This part holds a soft LED neon strip straight on a timber wall, shelf or ceiling. Heights are from the mounting surface, lengths from the left end.

- **Strip:** body 10 mm wide with a flat base; 5.5 mm above the base its sides step in to 9.4 mm. It is pressed in by thumb, must stay in overhead, and peels out from one end.
- **Screws:** two ST2.9 countersunk screws on the centre line, at 33 and 101 mm. Heads are 90°, 5.5 mm across and 1.7 mm high, tightened to 0.5 Nm. They are driven from the strip's side and must not touch the strip.
- **Room:** 13.5 mm wide, 12 mm high, 135 mm long.
- **Loads:** 100 N on the strip over 15 mm of length; 30 N sideways at the top of a side.
- **Surroundings:** damp, -20 to +45 °C.
- **Maker's limit:** the press does not fill tall walls of 0.7 mm or less; short 0.5 mm webs are sound.
- **Quantity:** 100,000 a year.

The strip needs a seat above the screw heads and a catch over its stepped sides, all along its length. That is a constant section, so I extrude it in aluminium 6063-T6, saw it to 120 mm, drill it in a jig and anodise it last, which also coats the cut ends.

Walls are 0.75 mm, just above the press's limit, and the floor is 0.8 mm. Two 0.5 mm ribs, their tops at 4.0 mm, carry the strip. The 7.7 mm between them passes the heads. At the rib root, 50 N × 1.35 mm over 15 mm gives 108 MPa, below the 170 MPa yield.

Sloped lips leave a 9.5 mm opening: it clears the 9.4 mm upper part and overlaps the body by 0.25 mm a side.

The 3.4 mm holes clear the thread; 0.5 mm countersinks leave 0.3 mm of floor. Away from the holes the floor keeps its full 0.8 mm for the sideways push: near an end, 30 N × 10.4 mm spread over some 30 mm of length gives about 98 MPa, below the 170 MPa yield. A shallow centre groove would guide any extra drilling, but the 0.5 mm web beneath it would see about 250 MPa, so I leave it out and any extra hole is centre-punched first.

The part in FreeCAD (millimetres):

```python
"""Channel. Along x, its back on z = 0, its mid-length on x = 0 (the left end is at x = -60)."""

from math import radians, tan
import FreeCAD as App
import Part
from FreeCAD import Vector

LENGTH = 120
WIDTH = 11.9
HEIGHT = 10.7
WALL = 0.75
FLOOR = 0.8
OUTER_R = 0.5
INNER_R = 0.3
EDGE_R = 0.1            # roots and tips of the ribs, roots of the lips
OPENING = 9.5           # mates with 10 mm neon strip, which it squeezes by 0.25 a side
LIP_H = 1.0
LEAD_IN_ANGLE = 55      # from the lip's level underside
LEAD_IN_R = 0.7
CREST_R = 0.3
NOSE_R = 0.2
RIB_TOP = 4.0           # the strip's seat, above the back
RIB_T = 0.5
RIB_GAP = 7.7           # lets the screw heads through
FIRST_HOLE = 33         # from the left end
HOLE_SPACING = 68
HOLE_D = 3.4            # clearance for an ST2.9 screw
SINK_DEPTH = 0.5        # 90 degree seat for the foot of an ISO 15482 head, tightened to 0.5 Nm
HOLES = [(-LENGTH / 2 + FIRST_HOLE + i * HOLE_SPACING, 0) for i in range(2)]
SINK_D = HOLE_D + 2 * SINK_DEPTH                        # a wider seat would let the head through the back


def channel_body():
    """The extruded body, undrilled. Its corners are listed with x across the channel, y up from its back."""
    outer = WIDTH / 2
    inner = outer - WALL
    rib_tip = RIB_GAP / 2
    nose = OPENING / 2 + NOSE_R - NOSE_R / tan(radians(LEAD_IN_ANGLE / 2))
    corners = [  # x, y, radius
        (outer, 0, OUTER_R),
        (outer, HEIGHT, CREST_R),
        (nose + LIP_H / tan(radians(LEAD_IN_ANGLE)), HEIGHT, LEAD_IN_R),
        (nose, HEIGHT - LIP_H, NOSE_R),
        (inner, HEIGHT - LIP_H, EDGE_R),
        (inner, RIB_TOP, EDGE_R),
        (rib_tip, RIB_TOP, EDGE_R),
        (rib_tip, RIB_TOP - RIB_T, EDGE_R),
        (inner, RIB_TOP - RIB_T, EDGE_R),
        (inner, FLOOR, INNER_R),
    ]
    outline = [(0, 0), *[(x, y) for x, y, _ in corners], (0, FLOOR), (0, 0)]
    profile = Part.makePolygon([Vector(-LENGTH / 2, x, y) for x, y in outline])
    half = Part.Face(profile).extrude(Vector(LENGTH, 0, 0))
    for x, y, radius in corners:
        corner = Vector(0, x, y)
        edge = min(half.Edges, key=lambda e: e.CenterOfMass.distanceToPoint(corner))
        half = half.makeFillet(radius, [edge])
    return half.fuse(half.mirror(Vector(0, 0, 0), Vector(0, 1, 0))).removeSplitter()


channel = channel_body()
for x, y in HOLES:
    channel = channel.cut(Part.makeCylinder(HOLE_D / 2, 2 * FLOOR, Vector(x, y, -FLOOR)))
    channel = channel.cut(Part.makeCone(0, SINK_D / 2, SINK_D / 2, Vector(x, y, FLOOR - SINK_D / 2)))

result = channel
Part.show(result)
```
